- Job: carries a camera gimbal under a multirotor, hangs on six rubber dampers, and holds the sockets that join the aircraft's wiring to the gimbal.
- Datum: the gimbal's vertical axis, y to the rear.
- Dampers: necks of 6.6 mm with grooves for a 1.6 mm plate, at x ±30 and y −18.5, 6.5 and 31.5.
- Gimbal: three M2 threads at (±18.2, 8.8) and (0, −20.2), all in one plane.
- The gimbal's cover rises 4.4 mm past that plane. It is 27 mm wide from y −13.5 to 20.2, then narrows to 21 mm and ends at 29.8. Six wires come up behind it.
- Sockets: an eight-way one and a micro-USB open to the rear; a six-way one faces the gimbal. The USB shell has legs and pegs that go through.
- Load: 260 g hanging, and a hand's pull of 20 N.
- 5,000 a year.

The part has to be both a circuit board and a spring-mounted plate, so it is routed from FR4. The damper grooves fix the thickness at 1.6 mm.

Each damper gets a round ear of 12 mm, which leaves a 2.7 mm ring round its hole. Scallops between the ears take away board that carries nothing. The overall size is 72 × 64.3 mm.

The gimbal's cover stands up through a large cut-out, which keeps the stack low. The cut-out clears the cover's neck by 0.7 mm each side and runs on to y 32.5, so that 2.7 mm is left behind the cover for the wires. In front, a strip 5.8 mm wide remains for the third screw.

Behind the cut-out a 7.3 mm band takes the three sockets, with slots and peg holes for the USB shell. The screw holes are 2.2 mm. Five further pairs of holes lie in the front and sides.

The part in CadQuery (millimetres):

```python
"""Base board."""

import math
import cadquery as cq

M2_CLEAR = 2.2
NECK_Y = 25
LUGS = ((18.2, 8.8), (-18.2, 8.8), (0, -20.2))
BOARD_T, EAR_X, EAR_Y, EAR_PITCH, EAR_D, EAR_HOLE = 1.6, 30, 6.5, 25, 12, 6.6
EARS = [(side * EAR_X, EAR_Y + k * EAR_PITCH) for side in (1, -1) for k in (-1, 0, 1)]
SCALLOP_R, FRONT_Y, FRONT_BLEND, REAR_Y, REAR_X, REAR_BLEND = 8.6, -22.8, 8, 39.8, 19.5, 7.5
CUT_R, CUT_Y, CUT_SHOULDER, CUT_END, CUT_BLEND = 15.2, -1.8, (14.4, 21.5), (11.2, 32.5), 2
BOARD_HOLES = ((21, -6.2, 2), (21, -13.5, 3.6), (14.6, -16.2, 2), (19.2, 16.8, 2.2), (15.3, 27, 2.2))  # x, y, d
USB_AT = (12.8, 37.1)
USB_LEG = (3.5, -1.24)
USB_SLOT = (1.3, 0.6)
USB_PEG, USB_PEG_HOLE = (2.5, 1.46), 0.85


def polar(r, angle):
    return r * math.cos(math.radians(angle)), r * math.sin(math.radians(angle))


def both(x, y):
    return [(x, y), (-x, y)]


def toward(a, b, r):
    t = r / math.dist(a, b)
    return a[0] + (b[0] - a[0]) * t, a[1] + (b[1] - a[1]) * t


def eared_plate(scallop, front, front_blend, rear):
    """Six damper ears with scallops between them. rear: a point toward which the last ear ends, the radius and the end of the arc that leaves it."""
    r, ears = EAR_D / 2, EARS[:3]
    hollows = [(EAR_X + math.sqrt((r + scallop) ** 2 - EAR_PITCH ** 2 / 4), y + EAR_PITCH / 2) for _, y in ears[:2]]
    nose = (EAR_X - math.sqrt((r + front_blend) ** 2 - (ears[0][1] - front + front_blend) ** 2), front - front_blend)
    half = cq.Workplane("XY").moveTo(0, front).lineTo(nose[0], front)
    for ear, before, after, blend in zip(ears, [nose, *hollows], [*hollows, rear[0]], [front_blend, scallop, scallop]):
        half = (
            half.radiusArc(toward(ear, before, r), blend)
            .threePointArc((EAR_X + r, ear[1]), toward(ear, after, r))
        )
    return (
        half.radiusArc(rear[2], rear[1])
        .lineTo(0, rear[2][1])
        .close()
        .extrude(BOARD_T)
        .mirror("YZ", union=True)
    )


def base_cutout():
    side = [CUT_SHOULDER, (CUT_END[0], NECK_Y + 2), CUT_END]
    return (
        cq.Workplane("XY")
        .moveTo(-CUT_R, CUT_Y)
        .threePointArc((0, CUT_Y - CUT_R), (CUT_R, CUT_Y))
        .polyline([*side, *[(-x, y) for x, y in side[::-1]]], includeCurrent=True)
        .close()
        .extrude(BOARD_T)
        .edges("|Z")
        .filter(lambda e: e.Center().y > 0)
        .fillet(CUT_BLEND)
    )


dx, dy = polar(EAR_D, 108)
rear_centre = (EARS[2][0] + dx, EARS[2][1] + dy)
board = eared_plate(SCALLOP_R, FRONT_Y, FRONT_BLEND, (rear_centre, REAR_BLEND, (REAR_X, REAR_Y))).cut(base_cutout())

board = board.pushPoints(EARS).circle(EAR_HOLE / 2).cutBlind(BOARD_T)
board = board.pushPoints(LUGS).circle(M2_CLEAR / 2).cutBlind(BOARD_T)
for x, y, d in BOARD_HOLES:
    board = board.pushPoints(both(x, y)).circle(d / 2).cutBlind(BOARD_T)

usb = (
    cq.Workplane(cq.Plane(origin=(*USB_AT, 0), xDir=(-1, 0, 0), normal=(0, 0, 1)))
    .pushPoints(both(*USB_LEG))
    .slot2D(*USB_SLOT, 90)
    .pushPoints(both(*USB_PEG))
    .circle(USB_PEG_HOLE / 2)
    .extrude(BOARD_T)
)

result = board.cut(usb)
```
